For quick top-ups, the lid of a drone's chemical tank has a small port, and it needs a stopper that one gloved hand can open.

The port is a plain 48 mm hole in a flat wall, 3 mm thick. Around it the flat top is an octagon, 88 mm across, and its sides fall away steeply. Below the wall there are at least 20 mm free. The stopper must keep sloshing liquid in and hold against 100 mbar from inside, which is 18 N. It shouldn't get lost, so provide for a tether. It should be easy to see. Sun and crop chemicals all season; 20,000 a year.

One soft part can be plug, seal and handle together, so the cap is injection-moulded in TPE, in orange.

The plug is 48.4 mm where it passes the 48 mm hole, so it seals by its own squeeze. Just under the wall it swells to a bead of 49.6 mm. That snaps through and has to hold the cap against the 18 N, which a pressure test must confirm. The plug is hollow, with a wall of about 2.7 mm, so the bead can give way both in use and when it's stripped from the mould; no slide is needed. Its end narrows to find the hole.

A 68 mm flange, 3 mm thick, lies on the lid. On one side a pull tab reaches 50 mm from the middle, 6 mm past the flat top's edge, where a gloved finger gets under it. Opposite stands a small horn for the tether. It narrows upward by 2° a side, so a loop laid round it would slip off. The tether therefore goes through a 4 mm hole in the horn's broad side, centred 6 mm above the flange, which leaves 3 mm of TPE or more above and beside it. Punched after moulding, the hole needs no slide.

CAD program (CadQuery, mm):

```python
"""Port cap. A soft plug with a bead under the lid's wall, a pull tab and a tether horn.

z points up along the port's axis; the lid's flat top is at z = 805.
"""

import cadquery as cq

LID_WALL = 3
LID_BOSS_TOP = 805
PORT_CAP_D = 48

top, r = LID_BOSS_TOP + 3, PORT_CAP_D / 2

pull_tab = (
    cq.Sketch()
    .polygon([(-17, -26), (-9, -50), (9, -50), (17, -26), (-17, -26)])
    .vertices()
    .fillet(3)
)
horn_base = cq.Sketch().rect(14, 22).vertices().fillet(3)

disc = cq.Workplane("XY", origin=(0, 0, LID_BOSS_TOP)).circle(34).extrude(3, taper=3)
tab = cq.Workplane("XY", origin=(0, 0, LID_BOSS_TOP)).placeSketch(pull_tab).extrude(3, taper=3)
base = cq.Workplane("XY", origin=(0, 36, LID_BOSS_TOP)).placeSketch(horn_base).extrude(3, taper=3)
horn = cq.Workplane("XY", origin=(0, 43, top)).rect(12, 4).extrude(11, taper=2)

# the tether's eye, punched after moulding
eye = cq.Workplane("XZ", origin=(0, 40, top + 6)).circle(2).extrude(-6)

plug = (
    cq.Workplane("XZ")
    .polyline([
        (r - 2.5, LID_BOSS_TOP),
        (r + 0.2, LID_BOSS_TOP),
        (r + 0.2, LID_BOSS_TOP - LID_WALL - 0.1),
        (r + 0.8, LID_BOSS_TOP - LID_WALL - 1.2),
        (r - 0.3, LID_BOSS_TOP - 9),
        (r - 2.2, LID_BOSS_TOP - 9),
    ])
    .close()
    .revolve(360, (0, 0, 0), (0, 1, 0))
)

result = disc.union(tab).union(base).union(horn).cut(eye).union(plug)
```
